- A flag on a switch drive. While the cable is earthed it must swing toward the isolating shaft, as a sign that the handle doesn't belong there. The drive itself blocks the shaft.
- Datum: the flag's pivot; x right, z up; depths are in front of the mechanism plate.
- Pivot: an 8 mm neck, 2.4 mm long, at depth 84 to 86.
- Isolating shaft: x = -72, z = 40. The handle's socket on it is 36 mm across and must pass freely in the other positions.
- Blade shaft: x = -49, z = -39. It carries a 65 mm indicator disc at depth 70 to 76. Behind this, at 62 to 70, is a cam of 31 mm radius with a flat at 22 mm, which comes on top when the cable is earthed.
- A light spring pulls down at x = -8, z = -19, depth 77.
- 800 a year, indoors.

The flag's pivot is nearer the eye than the indicator disc, but what moves the flag lies behind that disc. One piece of 2 mm sheet with a joggle reaches both.

- **Joggle.** Two 90° bends set the tail 18 mm back, so that it runs on the cam behind the disc, while the front swings nearer the eye and 10 mm clear of the disc's rim.
- **Tail.** Its rounded nose, 6 mm in radius, rests on top of the cam, 48 mm from the pivot. On the flat it drops 31 - 22 = 9 mm and turns the flag 9 / 48 rad, or 11°.
- **Edge.** It lies 32 mm from the isolating shaft's axis at rest, and 20 mm when the cable is earthed. An 18 mm socket radius would still pass by 2 mm, so the flag warns but doesn't lock.
- **Spring.** Its loop goes through a 2.5 mm hole in the joggle and round the 3 mm of sheet beside it, which saves a separate hook.

DC01 folds tightly without cracking. The blank is laser cut, folded, tumbled for safe edges and zinc plated.

The part in FreeCAD (millimetres):

```python
"""Upper wing.

The origin is the pivot's axis at the mechanism plate's face; y runs back, so that depth 86 is y = -86.
x runs along the folds, 128 degrees anticlockwise from the brief's x, seen from the front.
BLADES, UPPER_WING and the spots of edge and holes keep the brief's directions, but there the pivot is at (134, 861).
"""

import math

import FreeCAD as App
import Part
from FreeCAD import Vector


def polar(radius, angle, about=(0, 0)):
    return (about[0] + radius * math.cos(math.radians(angle)), about[1] + radius * math.sin(math.radians(angle)))


def heading(start, end):
    return math.degrees(math.atan2(end[1] - start[1], end[0] - start[0]))


SIDES = (-1, 1)
SHEET = 2
RELIEF = 5
BEND_RADIUS = {0.8: 0.8, 1: 1, 2: 2, 3: 4, 4: 5, 5: 7, 8: 10}  # by thickness
WING_FACE = -86
BLADES = (85, 822)
UPPER_WING = (134, 861)
UPPER_WING_AT = 128
WING_CAM = 31
WING_NOSE = 6
UPPER_NOSE_AT = 88
UPPER_WEB = 19
UPPER_HOOK = -10.3
WING_LOOP = 2.7
WING_SPRING = -77
WING_TAIL = -68
UPPER_WING_EDGE = [(119, 876), (113, 895), (95, 901, 2), (88, 930, 3), (161, 916, 4), (147, 848, 4)]
UPPER_WING_SPAN = (-12, 35)
UPPER_WING_HOLES = [(7, (150, 908))]
PLANES = {
    "x": (Vector(1, 0, 0), App.Rotation(Vector(1, 1, 1), 120)),
    "y": (Vector(0, 1, 0), App.Rotation(Vector(1, 0, 0), 90)),
}


def poly(*corners):
    """An outline through corners (u, v), or (u, v, radius) where they are rounded."""
    points = [Vector(c[0], c[1], 0) for c in corners]
    arcs, ends = [], []
    for i, corner in enumerate(corners):
        point = points[i]
        radius = corner[2] if len(corner) > 2 else 0
        if not radius:
            arcs.append(None)
            ends.append((point, point))
            continue
        back = (points[i - 1] - point).normalize()
        ahead = (points[(i + 1) % len(points)] - point).normalize()
        half = back.getAngle(ahead) / 2
        inward = (back + ahead).normalize()
        start = point + back * (radius / math.tan(half))
        end = point + ahead * (radius / math.tan(half))
        middle = point + inward * (radius / math.sin(half) - radius)
        arcs.append(Part.Arc(start, middle, end).toShape())
        ends.append((start, end))
    edges = []
    for i, arc in enumerate(arcs):
        if arc:
            edges.append(arc)
        edges.append(Part.LineSegment(ends[i][1], ends[(i + 1) % len(ends)][0]).toShape())
    return Part.Face(Part.Wire(edges))


def pad(axis, start, end, outline):
    """Places an outline square to the axis (x: y, z; y: x, z) and extrudes it from start to end."""
    way, turn = PLANES[axis]
    section = outline.copy()
    section.Placement = App.Placement(way * start, turn)
    return section.extrude(way * (end - start))


def bent(points, thick, radius):
    """The corners of a sheet's section. The points lie on the face that is outside the first bend."""
    ways = [heading(a, b) for a, b in zip(points, points[1:])]
    turns = [0, *[(b - a + 180) % 360 - 180 for a, b in zip(ways, ways[1:])], 0]
    side, near, far = math.copysign(1, turns[1]), [], []
    for point, way, turn in zip(points, [ways[0], *ways], turns):
        outer = turn * side > 0
        near.append((*point, turn and radius + thick * outer))
        far.append((*polar(thick / math.cos(math.radians(turn / 2)), way + turn / 2 + 90 * side, point), turn and radius + thick * (not outer)))
    return [*near, *far[::-1]]


def fold(axis, start, end, *points, thick=SHEET):
    """Folded sheet, seen along the axis."""
    return pad(axis, start, end, poly(*bent(points, thick, BEND_RADIUS[thick])))


def wing_spot(spot, pivot, angle):
    """A spot in a wing's own frame, whose x runs along its folds."""
    return (*polar(math.dist(pivot, spot[:2]), heading(pivot, spot) - angle), *spot[2:])


def nose_outline(nose, web):
    """The tail's outline, rounded over the nose."""
    side = math.copysign(1, nose[0])
    foot = Vector(nose[0] + side * WING_NOSE, web + 4, 0)
    start = Vector(nose[0] + side * WING_NOSE, nose[1], 0)
    top = Vector(nose[0], nose[1] + WING_NOSE, 0)
    end = Vector(nose[0] - side * WING_NOSE, nose[1], 0)
    heel = Vector(nose[0] - side * 12, web + 4, 0)
    return Part.Face(Part.Wire([
        Part.LineSegment(foot, start).toShape(),
        Part.Arc(start, top, end).toShape(),
        Part.LineSegment(end, heel).toShape(),
        Part.LineSegment(heel, foot).toShape(),
    ]))


def wing(pivot, angle, corners, span, web, nose, holes, hook):
    """A shutter plate whose tail is joggled back behind the position disc; the spring's loop goes round a bridge in the joggle."""
    tail, nose = WING_TAIL, wing_spot(nose, pivot, angle)
    piece = fold("x", *span, (WING_FACE, web - 8), (WING_FACE, web), (tail, web), (tail, web + 6))
    plate = pad("y", WING_FACE, WING_FACE + SHEET, poly((span[0], web - RELIEF), (span[1], web - RELIEF), *[wing_spot(c, pivot, angle) for c in corners]))
    piece = piece.fuse(plate).removeSplitter()
    piece = piece.fuse(pad("y", tail, tail + SHEET, nose_outline(nose, web))).removeSplitter()

    drills = [Part.makeCylinder(8.2 / 2, SHEET, Vector(0, WING_FACE, 0), Vector(0, 1, 0))]
    for size, *spots in holes:
        for spot in spots:
            x, z = wing_spot(spot, pivot, angle)
            drills.append(Part.makeCylinder(size / 2, SHEET, Vector(x, WING_FACE, z), Vector(0, 1, 0)))
    for s in SIDES:
        if hook + s * WING_LOOP > span[0]:
            drills.append(Part.makeCylinder(2.5 / 2, SHEET, Vector(hook + s * WING_LOOP, WING_SPRING, web - SHEET)))
    for drill in drills:
        piece = piece.cut(drill)
    return piece.removeSplitter()


nose = polar(WING_CAM + WING_NOSE, UPPER_NOSE_AT, BLADES)

result = wing(UPPER_WING, UPPER_WING_AT, UPPER_WING_EDGE, UPPER_WING_SPAN, UPPER_WEB, nose, UPPER_WING_HOLES, UPPER_HOOK)
Part.show(result)
```
